Between a motor's drum and its propeller sits this hub, which passes on 7.2 N m, 260 N of thrust and up to 20 N m of tilting. Heights count from its rear face, which lies on a flat of 43 mm diameter with six M4 threads, 8 mm deep, on a 30 mm circle. The shaft enters with 14.97 mm diameter up to height 22.5, where it needs a stop against the pull of the propeller nut; it goes on with 11.8 mm up to 26.2 and 10 mm beyond. The propeller must seat clear of that 11.8 mm part. Its six M4 bolts, on a 34 mm circle, enter by 6 to 20 mm, depending on the boss. It works outdoors at about 9,600 rpm, and the yearly number is 300.

Two rings of M4 have to pass through one small body. I turn the six hub screws by 30° against the six propeller bolts, so that counterbores and threads keep 2.5 mm between them.

The length is 26.5 mm, so the propeller seats 0.3 mm above the shaft's shoulder. It also leaves room for threads 21 mm deep, more than the longest entry of 20 mm. Counterbores of 8 × 4.2 mm sink the screw heads below the propeller's seat. An M4 × 30 screw then reaches 7.7 mm into the drum.

The 15 H7 bore steps down to 12 mm at height 22.5. The nut draws the shaft against this step, which locks the two together.

The outside tapers from 49 mm at the propeller to 43 mm, the size of the flat below, and has three grooves. It is turned from 7075-T6 bar for the sake of the threads, then drilled, tapped and anodised.

The part in CadQuery (millimetres):

```python
"""Propeller hub."""

from math import radians, tan
import cadquery as cq

LEAD_IN = 0.5
EDGE = 0.3
TAP_DRILL = {3: 2.5, 4: 3.3, 5: 4.2}
CLEARANCE = {3: 3.4, 4: 4.5, 5: 5.5}
TAP_RUN_OUT = 3
DRILL_POINT = 140
HUB_D = 49
HUB_L = 26.5
HUB_CHAMFER = 1
HUB_NECK_D, HUB_TAPER_L = 43, 21
GROOVES = 3
GROOVE_R, GROOVE_DEPTH, GROOVE_FIRST, GROOVE_PITCH = 3, 1.5, 5, 6
HUB_SCREWS = 6
HUB_SCREW_CIRCLE = 30
HUB_SCREW_ANGLE = 30
COUNTERBORE = (8, 4.2)
PROP_BOLTS = 6
PROP_BOLT_CIRCLE = 34
PROP_THREAD = 21  # bolts and nut clamp a propeller of 15 to 29 at its boss
JOURNAL_D = 15
SHOULDER_D, SHOULDER_L = 12, 4  # the nut draws the step behind it against the hub, which locks the rotor on the shaft


def blind_thread(size, depth, z, way):
    """A tapped blind hole that starts at height z and runs up (way 1) or down (-1), with its drilled run-out."""
    core, drilled = TAP_DRILL[size] / 2, depth + TAP_RUN_OUT
    points = [(0, 0), (size / 2, 0), (size / 2, depth), (core, depth), (core, drilled), (0, drilled + core / tan(radians(DRILL_POINT / 2)))]
    return cq.Workplane("XZ").polyline([(r, z + way * h) for r, h in points]).close().revolve(360, (0, 0), (0, 1))


HUB_OUTSIDE = [(HUB_NECK_D / 2, 0), (HUB_D / 2, HUB_TAPER_L), (HUB_D / 2, HUB_L - HUB_CHAMFER), (HUB_D / 2 - HUB_CHAMFER, HUB_L)]
HUB_STEP_H = HUB_L - SHOULDER_L
HUB_BORE = [(SHOULDER_D / 2 + EDGE, HUB_L), (SHOULDER_D / 2, HUB_L - EDGE), (SHOULDER_D / 2, HUB_STEP_H + EDGE), (SHOULDER_D / 2 + EDGE, HUB_STEP_H),
            (JOURNAL_D / 2, HUB_STEP_H), (JOURNAL_D / 2, LEAD_IN), (JOURNAL_D / 2 + LEAD_IN, 0)]
GROOVE_CENTRES = [((HUB_NECK_D + (HUB_D - HUB_NECK_D) * h / HUB_TAPER_L) / 2 - GROOVE_DEPTH + GROOVE_R, h)
                  for h in (GROOVE_FIRST + k * GROOVE_PITCH for k in range(GROOVES))]

grooves = cq.Workplane("XZ").pushPoints(GROOVE_CENTRES).circle(GROOVE_R).revolve(360, (0, 0), (0, 1))

thread = blind_thread(4, PROP_THREAD, HUB_L, -1).val()
threads = (
    cq.Workplane("XY")
    .polarArray(PROP_BOLT_CIRCLE / 2, 0, 360, PROP_BOLTS)
    .eachpoint(lambda loc: thread.moved(loc), True)
)

hub = (
    cq.Workplane("XZ")
    .polyline(HUB_OUTSIDE + HUB_BORE)
    .close()
    .revolve(360, (0, 0), (0, 1))
    .cut(grooves)
    .copyWorkplane(cq.Workplane("XY", origin=(0, 0, HUB_L)))
    .polarArray(HUB_SCREW_CIRCLE / 2, HUB_SCREW_ANGLE, 360, HUB_SCREWS)
    .cboreHole(CLEARANCE[4], COUNTERBORE[0], COUNTERBORE[1])
    .cut(threads)
)

result = hub
```
